A robot's hands and head each hang on the last servo of a three-axis joint. One bracket should serve all three places, so 60 a year.

Datum: the point where the axes cross; servo axis x, hand or head toward −z.
- Servo: 40 mm across; output face at x 21. Pilot 10 mm; four M2.5 on a 17 mm circle at 45 degrees; 2 mm pin 8.5 mm above the axis; 3 mm clamped.
- Hand or head: flat face at z −36, with a 19.6 mm spigot 2 mm high and four M3 threads on a 31.5 mm circle at 45 degrees. Screws enter from the servo's side.
- Parts round the servo sweep to 27 mm from its axis.
- A cable about 3 mm thick leaves the servo's centre toward +x and runs down to the hand.
- Moment: 4.8 N m peak in any direction.
- Room: x up to 30.

The space between the swept parts at 27 mm and the hand's face at 36 mm must hold a flange and its screw heads. A 5 mm foot puts its inner face at z −31; low button heads, under 2 mm high, still clear the sweep.

The bracket is an angle milled from solid 6061-T6, so pilot bore and spigot bore stay square. The foot is a disc of 20 mm radius, 2.5 mm beyond the M3 holes. The upright leg is also 5 mm thick and 26 mm wide, with the M2.5 heads sunk 2 mm.

A groove 4.2 mm wide and 2.5 deep leads the cable from the servo's centre down the outer face, where the hand's movement cannot chafe it. The leg is weakest across the lower two M2.5 heads. Leaving out the grooved strip and both 5.2 mm counterbores, it keeps 11.4 × 5² / 6 = 47.5 mm³ there, so 4.8 N m gives 101 MPa, still under half of yield.

CAD program (OpenSCAD, mm):

```openscad
// Tool bracket.

$fn = 96;
eps = 0.01;

CLEAR_2_5 = 2.9;  // ISO 273, medium
CLEAR_3 = 3.4;
COUNTERBORE_2_5 = 5.2;
DOWEL_PLAY = 0.1;

// inner face, outer face and end radius of the leg across x
a0 = 21;
a1 = 26;
ra = 13;
// the same of the leg across z
b0 = -31;
b1 = -36;
rb = 20;
width = 26;  // the corner's width

SERVO_PCD = 17;
SERVO_PILOT = 10;
SERVO_PIN = 2;
SERVO_FRONT = circle_of(4, SERVO_PCD, 45);
// circle and pilot of ISO 9409-1-31.5
TOOL_HOLES = circle_of(4, 31.5, 45);
TOOL_PILOT = 20;

function circle_of(count, diameter, start = 0) =
    [for (k = [0 : count - 1]) diameter / 2 * [cos(start + 360 * k / count), sin(start + 360 * k / count)]];

// Extrudes a sketch drawn in y, z along x.
module pad_x(start, end) {
    translate([start, 0, 0])
        rotate([90, 0, 90])
            linear_extrude(end - start)
                children();
}

// Extrudes a sketch drawn in x, y along z.
module pad_z(start, end) {
    translate([0, 0, start])
        linear_extrude(end - start)
            children();
}

module discs(diameter, centres) {
    for (c = centres)
        translate(c)
            circle(d = diameter);
}

// Disc that runs out on tangents to the corner, then straight on to its far side, toward -y.
module lobe(radius, reach, end) {
    hull() {
        circle(radius);
        translate([-width / 2, -reach])
            square([width, reach]);
    }
    translate([-width / 2, -end])
        square([width, end]);
}

module angle() {
    pad_x(a0, a1)
        lobe(ra, -b0, -b1);
    pad_z(b1, b0)
        rotate(90)
            lobe(rb, a0, a1);
}

// Pilot bore and holes for a servo's output; its clocking pin stands at the given angle.
module servo_seat(seat, far, pin) {
    pad_x(seat - eps, far + eps) {
        circle(d = SERVO_PILOT);
        discs(CLEAR_2_5, SERVO_FRONT);
        discs(SERVO_PIN + DOWEL_PLAY, circle_of(1, SERVO_PCD, pin));
    }
}

difference() {
    angle();

    servo_seat(a0, a1, 90);
    pad_x(a0 + 3, a1 + eps)
        discs(COUNTERBORE_2_5, SERVO_FRONT);

    // wire way
    translate([a1 - 2.5, -2.1, b1 - eps])
        cube([2.5 + eps, 4.2, -b1 + eps]);

    pad_z(b1 - eps, b0 + eps) {
        circle(d = TOOL_PILOT);
        discs(CLEAR_3, TOOL_HOLES);
    }
}
```
